- Job: sets how far a crusher's shear blade stands out of its jaw, so that two passing blades keep a gap of 0.4 mm.
- Datum: one end of the blade, on its long centre line.
- Blade: 400 × 65 mm, with sharp edges all round its back. At each end the back slopes away by 1.5 mm over the last 10.7 mm.
- Screws: six M20 in a row, 62 mm apart, the first 45 mm from the datum, passing through from the jaw.
- Seat: flat floor, with a 1 mm radius in its corner. The nominal space between floor and blade is 1 mm.
- Fitters choose the thickness at assembly, from 0.5 to 1.5 mm, and may reuse the part when they turn the blade.
- Wet concrete dust gets in.
- 300 a year in all thicknesses.

This is a spacer under full clamping, so it needs an even thickness and little else. Rolled stainless sheet gives that without grinding, and doesn't rust away under the blade in wet dust. I laser-cut it, because other thicknesses then need only another sheet and the same outline.

The nominal shim is 1.5 mm and the range 1 to 2 mm, so even the thinnest lifts the blade's sharp back edge to the top of the seat's corner radius. It is 400 mm long but only 62 mm wide. That leaves 1.5 mm at each long side, so the shim lies flat and doesn't ride up on the 1 mm radius.

Shims under 1 mm don't work in this seat. On a 0.5 mm shim the blade's sharp edge meets the corner radius 0.13 mm before the blade reaches the seat's wall, so it can't bear on both shim and wall. I therefore ask the jaw's designer to cut the seat 0.5 mm deeper, which makes the nominal space 1.5 mm. Fitters can still set the blade 0.5 mm further out or in, just as 0.5 to 1.5 mm would in a 1 mm space. Shim and deeper seat go together: with only 1 mm of space in both jaws, 1.5 mm shims would make the blades overlap by 0.6 mm and collide.

Six 20.5 mm holes fit closely round the M20 screws and hold it in place, so it needs no other location. The corners are rounded to 3 mm. The last 10.7 mm at each end lie under the blade's slopes and aren't clamped, which does no harm, as all six screws clamp the flat between them.

The part in build123d (millimetres):

```python
"""Blade shim."""

from build123d import *

BLADE_LENGTH = 400
BLADE_WIDTH = 65
BLADE_PITCH = 62
BLADE_SCREWS = 6
SHIM_THICK = 1.5  # nominal, for the seat cut 0.5 deeper; 1 to 2 are picked at assembly
SHIM_HOLE_D = 20.5
BLADE_HOLES = [BLADE_LENGTH / 2 + (k - (BLADE_SCREWS - 1) / 2) * BLADE_PITCH for k in range(BLADE_SCREWS)]

with BuildPart() as shim:
    with BuildSketch():
        RectangleRounded(BLADE_LENGTH, BLADE_WIDTH - 3, 3, align=(Align.MIN, Align.CENTER))
        with Locations([(x, 0) for x in BLADE_HOLES]):
            Circle(SHIM_HOLE_D / 2, mode=Mode.SUBTRACT)
    extrude(amount=SHIM_THICK)

result = shim.part
```
